Most of a bench machine's electrics, about 6 kg, mount on this part, which a fitter lifts and slides out through a side opening 1,020 mm wide, from 33 to 238 mm above the floor. Just inside it, the frame's tubes leave a way 620 mm wide, from 40 to 227 mm above the floor. It rests on 12 mm high pads with M8 threads at x ±312, y ±118 from its centre. Units, up to 166 mm tall, have 2 mm feet for M4 at: x 190, y -116 and 46; x -270 and -220, y -20±71; x -142, y -15±106; x 120, 150 and 180, y 97±31; x ±245, y 97±29; x 312, y ±66. A DIN rail takes M4 at x 4±92, y 92, and an earth lug M4 at (76, 42). Two boards need M3 at x -81, -10 and 61, y -82±44 and 5±27. We build 200 a year.

Nobody can reach under the plate once it is in the cabinet, so every unit must come off from above. That calls for threads in the plate itself. At 4 mm thick it holds more than five turns of M4, and an M4 x 6 screw through a 2 mm foot uses all of them. A thinner sheet would need nuts or inserts.

It is S235, cut flat by laser to 660 x 270 mm, tapped and zinc-plated, so the earth lug meets bare metal. Loaded, it sags about 1.2 mm between its pads, over a 12 mm gap.

Four 9 mm holes take the M8 screws. With those out, the plate rises 32 mm, which puts its underside 44 mm above the floor and its tallest unit at 214 mm. Both clear the side opening, and the frame's tubes by 4 mm below and 13 mm above.

The model, in build123d:

```python
"""Electrics plate, in its place in the machine: x from the cabinet's middle, y from its front face, z from the ground.

The plate's centre is at x 0, y 570 and its underside at z 28.5; the top of the cabinet's floor is at z 16.5.
"""

from itertools import product as cross
from build123d import *

UP, DOWN, RIGHT, LEFT, BACK, FRONT = (Vector(v) for v in ((0, 0, 1), (0, 0, -1), (1, 0, 0), (-1, 0, 0), (0, 1, 0), (0, -1, 0)))
CUT = Mode.SUBTRACT


def grid(xs, ys, zs):
    """Every point with one of these x, y and z."""
    return [Vector(p) for p in cross(*(v if isinstance(v, (tuple, list)) else (v,) for v in (xs, ys, zs)))]


def pm(half, middle=0):
    return (middle - half, middle + half)


def shifted(points, by):
    return [p + Vector(by) for p in points]


CLEAR = {2: 2.2, 3: 3.4, 4: 4.5, 5: 5.5, 6: 6.6, 8: 9}
DEPTH = 1140
UNDERSIDE = 15
MID_Y = DEPTH / 2
SHEET = 1.5
FLOOR_TOP, PAD = UNDERSIDE + SHEET, 12
PLATE_SIZE, PLATE_Z, PLATE = (660, 270), FLOOR_TOP + PAD, 4
PLATE_TOP = PLATE_Z + PLATE
PLATE_BOLTS = grid(pm(312), pm(118, MID_Y), PLATE_TOP)
CONTROLLER_SIZE = (150, 96)
VALVE_BOARD_SIZE = (150, 62)
BOARD_MARGIN = 4
CONTROLLER_AT = Vector(-10, 488, PLATE_TOP)
VALVE_BOARD_AT = Vector(-10, 575, PLATE_TOP)
UNITS = {"Computer": ((200, 150, 70), [(190, 535)]), "Servo drive": ((40, 130, 160), [(-270, 550), (-220, 550)]), "Power supply": ((90, 200, 50), [(-142, 555)]),
         "Stepper driver": ((20, 50, 70), [(120, 667), (150, 667), (180, 667)]), "Mains filter": ((50, 46, 30), [(-245, 667)]), "Cylinder valves": ((60, 46, 36), [(245, 667)]),
         "Air distributor": ((24, 120, 24), [(312, MID_Y)])}
FOOT_TAB = 6
PLATE_EARTH_AT = Vector(76, 612, PLATE_TOP)
DIN_RAIL_AT, DIN_RAIL_SCREWS = Vector(4, 662, PLATE_TOP), grid(pm(92), 0, 0)


def seat(at, z=UP, x=None):
    """A place with its z along the given way."""
    return Location(Plane(origin=at, x_dir=x if x is not None else BACK if abs(Vector(z).X) > 0.9 else RIGHT, z_dir=z))


def rods(points, way, d, length, mode=Mode.ADD):
    with Locations(*[seat(p, way) for p in points]):
        Cylinder(d / 2, length, align=(Align.CENTER, Align.CENTER, Align.MIN), mode=mode)


def holes(points, way, d, depth):
    rods(points, way, d, depth, CUT)


def sweep_along(axis, span, sketch, mode=Mode.ADD):
    """Extrudes a sketch drawn in (y, z), (x, z) or (x, y) along x, y or z."""
    plane, way = {"x": (Plane.YZ, RIGHT), "y": (Plane.XZ, BACK), "z": (Plane.XY, UP)}[axis]
    extrude(Pos(way * min(span)) * (plane * sketch), abs(span[1] - span[0]), dir=way, mode=mode)


def windows(axis, span, middles, width, height, r, mode=CUT):
    with BuildSketch() as sketch:
        with Locations(*middles):
            RectangleRounded(width, height, r)
    sweep_along(axis, span, sketch.sketch, mode)


def board_holes(size):
    return grid(pm(size[0] / 2 - BOARD_MARGIN) + (0,) * (size[0] > 100), pm(size[1] / 2 - BOARD_MARGIN), 0)


def unit_screws(name):
    size, middles = UNITS[name]
    return [p for x, y in middles for p in grid(x, pm(size[1] / 2 + FOOT_TAB, y), PLATE_TOP)]


with BuildPart() as part:
    windows("z", (PLATE_Z, PLATE_TOP), [(0, MID_Y)], *PLATE_SIZE, 4, Mode.ADD)
    holes(PLATE_BOLTS, DOWN, CLEAR[8], PLATE)
    holes([p for name in UNITS for p in unit_screws(name)] + shifted(DIN_RAIL_SCREWS, DIN_RAIL_AT) + [PLATE_EARTH_AT], DOWN, 4, PLATE)
    holes(shifted(board_holes(CONTROLLER_SIZE), CONTROLLER_AT) + shifted(board_holes(VALVE_BOARD_SIZE), VALVE_BOARD_AT), DOWN, 3, PLATE)

result = part.part
```
